This piece closes the welded pedestal of a travelling robot and is the face that the robot stands on. Datum: the robot's upright axis, x forward.

- **Robot foot:** 370 mm square, with a tail 250 mm wide that ends at x = -270. Four M16 bolts stand on a 320 mm square and reach 24 mm below the foot's seat. Two 12 mm locating pins sit at x = 170, y = ±132, pressed 16 mm deep.
- **Pedestal walls, 12.7 mm thick, welded underneath:** end plates 400 mm wide with outer faces at x = 205 and -222; side plates with outer faces at y = ±140; ribs at x = -180 outside them.
- **Load:** 210 kg, and a tilting moment of up to 2,450 N m from any side.
- **Room:** an enclosure stands at y = -225.

The seat must be flat once the pedestal is finished. 300 a year.

The robot's accuracy starts at this face, and welding will pull it out of flat. I therefore start with 25.4 mm S235 plate, weld the pedestal, stress relieve it, and mill the top down to 22.5 mm. The bolt and pin holes are made from that milled face.

At 22.5 mm the M16 threads have 1.4 diameters. Across the corners, the tilting moment puts 2,450 / 0.45 = 5.4 kN on a bolt, which is little for an M16.

The plate is 506 x 416 mm. It overlaps the walls by 8 mm at the front and sides, for a fillet weld, and runs back to x = -293 so that the foot's tail is supported. It stays 17 mm short of the enclosure.

Four 6.6 mm holes take the screws that clamp the work for milling. Their seats are sunk 8 mm below the finished face, out of the cutter's way. A 220 mm hole opens the middle.

The part in build123d (millimetres):

```python
"""Riser top."""

import math
from collections import namedtuple
from build123d import *

BASE_Z = 630  # base face above the floor
PITCH = {3: 0.5, 4: 0.7, 5: 0.8, 6: 1, 8: 1.25, 10: 1.5, 12: 1.75, 16: 2}
TAP_DRILL = {3: 2.5, 4: 3.3, 5: 4.2, 6: 5, 8: 6.8, 10: 8.5, 12: 10.2, 16: 14}
CLEAR = {3: 3.4, 4: 4.5, 5: 5.5, 6: 6.6, 8: 9, 10: 11, 12: 13.5, 16: 18}
DRILL_POINT = 140
LEAD_IN = 0.5
FOOT_HOLES = 320
FOOT_PINS = [(170, -132), (170, 132)]
FOOT_PIN_D = 12
RISER_TAIL = -285
RISER_FRONT = 205
RISER_W = 400
RISER_PLATE, RISER_T = 25.4, 22.5  # the riser's top as rolled, and as milled after welding


def point(axis, spot, level):
    u, v = spot[:2]
    return Vector({"X": (level, u, v), "Y": (u, level, v), "Z": (u, v, level)}[axis])


def way(axis, sign=1):
    return point(axis, (0, 0), math.copysign(1, sign))


def facing(axis, spot, level, sign=1, turn=0):
    """A place whose Z points along the axis."""
    return Plane(point(axis, spot, level), point(axis, (1, 0), 0), way(axis, sign)).location * Rot(0, 0, turn)


def polar(r, angle, about=(0, 0)):
    return about[0] + r * math.cos(math.radians(angle)), about[1] + r * math.sin(math.radians(angle))


def circle_of(d, count, about=(0, 0), first=None):
    """A bolt circle; it straddles the axes unless the first angle is given."""
    return [polar(d / 2, (180 / count if first is None else first) + k * 360 / count, about) for k in range(count)]


def grid(us, vs):
    return [(u, v) for u in us for v in vs]


def oblong(u0, u1, v0, v1, r):
    """The corner circles of a rounded rectangle."""
    return [(u0 + r, v0 + r, r), (u1 - r, v0 + r, r), (u1 - r, v1 - r, r), (u0 + r, v1 - r, r)]


def tangents(circles):
    """For a band stretched counter-clockwise round circles (u, v, r): the angle at which it leaves each for the next."""
    return [math.degrees(math.atan2(b[1] - a[1], b[0] - a[0]) - math.acos((a[2] - b[2]) / math.dist(a[:2], b[:2]))) for a, b in zip(circles, circles[1:] + circles[:1])]


def outline(axis, circles, level):
    """The face inside that band."""
    if len(circles) == 1:
        return Face(Wire.make_circle(circles[0][2], Plane(facing(axis, circles[0], level))))
    leaves, edges = tangents(circles), []
    on = lambda circle, angle: point(axis, polar(circle[2], angle, circle), level)
    for k, circle in enumerate(circles):
        come, go = leaves[k - 1], leaves[k]
        edges.append(Edge.make_three_point_arc(on(circle, come), on(circle, come + (go - come) % 360 / 2), on(circle, go)))
        edges.append(Edge.make_line(on(circle, go), on(circles[(k + 1) % len(circles)], go)))
    return Face(Wire(edges))


def prism(axis, circles, start, end, draft=0):
    """A rounded prism that narrows by the draft from start to end."""
    face, run = outline(axis, circles, start), way(axis) * (end - start)
    if not draft:
        return Solid.extrude(face, run)
    less = abs(end - start) * math.tan(math.radians(draft))
    if len(circles) == 1:
        return Solid.make_cone(circles[0][2], circles[0][2] - less, abs(end - start), Plane(facing(axis, circles[0], start, end - start)))
    return Solid.make_loft([face.outer_wire(), outline(axis, [(u, v, r - less) for u, v, r in circles], end).outer_wire()], ruled=True)


def rod(axis, spot, d, start, end):
    return prism(axis, [(*spot, d / 2)], start, end)


def polygon(axis, corners, level):
    return Face(Wire.make_polygon([point(axis, corner, level) for corner in corners]))


def slab(axis, corners, start, end):
    return Solid.extrude(polygon(axis, corners, start), way(axis) * (end - start))


def turned(axis, profile, spot=(0, 0)):
    """A body of revolution from a closed profile of (radius, level)."""
    face = Face(Wire.make_polygon([point(axis, (spot[0], spot[1] + r), level) for r, level in profile]))
    return Solid.revolve(face, 360, Axis(point(axis, spot, 0), way(axis)))


class Cut(namedtuple("Cut", "name kind axis spots size top bottom")):
    """A machined feature, cut along an axis from top to bottom. Kinds: face (two corners), pocket (corner circles), bore, seat (a bore
    that fits), sink (flat-bottomed), drill, ream, tap (blind), thread (tapped through)."""

    @property
    def out(self):
        return math.copysign(1, self.top - self.bottom)

    @property
    def drilled_to(self):
        return self.bottom - self.out * {"tap": 3 * PITCH.get(self.size, 0), "ream": 2}.get(self.kind, 0)

    def places(self, lift=0):
        """Where the screws sit, lift above the top."""
        return [facing(self.axis, spot, self.top + self.out * lift, self.out) for spot in self.spots]

    def solids(self):
        if self.kind == "face":
            (u0, v0), (u1, v1) = self.spots
            return [slab(self.axis, [(u0, v0), (u1, v0), (u1, v1), (u0, v1)], self.top, self.bottom)]
        if self.kind == "pocket":
            return [prism(self.axis, self.spots, self.top, self.bottom)]
        r = self.size / 2
        profile = [(0, self.top), (r, self.top), (r, self.bottom), (0, self.bottom)]
        if self.kind in ("tap", "ream", "drill"):
            core = {"tap": TAP_DRILL.get(self.size), "ream": self.size - 0.3}.get(self.kind, self.size) / 2
            tip = (0, self.drilled_to - self.out * core / math.tan(math.radians(DRILL_POINT / 2)))
            profile[3:] = [tip] if self.kind == "drill" else [(core, self.bottom), (core, self.drilled_to), tip]
        if self.kind == "seat":
            profile[1:2] = [(r + LEAD_IN, self.top), (r, self.top - self.out * LEAD_IN)]
        return [turned(self.axis, profile, spot) for spot in self.spots]


def machine(cuts):
    """Takes the cuts out of the part that is being built."""
    for cut in cuts:
        add(cut.solids(), mode=Mode.SUBTRACT, clean=False)


FOOT_BOLTS = grid((-FOOT_HOLES / 2, FOOT_HOLES / 2), (-FOOT_HOLES / 2, FOOT_HOLES / 2))


def plate(face, thickness, axis, cuts=(), less=()):
    with BuildPart() as piece:
        extrude(face, thickness, dir=way(axis))
        for solid in less:
            add(solid, mode=Mode.SUBTRACT)
        machine(cuts)
    return piece.part


def sheet(strips, cuts=(), less=()):
    """Joins solids into one piece, and takes the other solids and the cuts out of it."""
    with BuildPart() as piece:
        add(strips)
        for solid in less:
            add(solid, mode=Mode.SUBTRACT)
        machine(cuts)
    return piece.part


RISER_UNDER = BASE_Z - RISER_T
RISER_RAW = RISER_UNDER + RISER_PLATE
RISER_HOLES, RISER_SINK, RISER_SINK_Z = Cut("clamping holes", "drill", "Z", circle_of(290, 4), CLEAR[6], RISER_RAW, RISER_UNDER), 18, BASE_Z - 8  # sunk below the cutter
RISER_CUTS = [  # once the weldment is stress relieved
    Cut("robot's seat", "face", "Z", [(RISER_TAIL - 20, -RISER_W), (RISER_FRONT + 20, RISER_W)], 0, RISER_RAW + 1, BASE_Z),
    Cut("robot's bolts", "thread", "Z", FOOT_BOLTS, 16, BASE_Z, RISER_UNDER),
    Cut("robot's pins", "ream", "Z", FOOT_PINS, FOOT_PIN_D, BASE_Z, RISER_UNDER - 1),
]


def riser_top(cuts):
    shape = outline("Z", oblong(RISER_TAIL - 8, RISER_FRONT + 8, -RISER_W / 2 - 8, RISER_W / 2 + 8, 10), RISER_UNDER)
    return plate(shape, RISER_PLATE, "Z", cuts, [rod("Z", (0, 0), 220, 0, 700)])


r = RISER_SINK / 2
sinks = [turned("Z", [(0, BASE_Z), (r, BASE_Z), (r, RISER_SINK_Z), (0, RISER_SINK_Z - r / math.tan(math.radians(59)))], spot) for spot in RISER_HOLES.spots]

result = sheet([riser_top([RISER_HOLES, *RISER_CUTS])], less=[sinks])
```
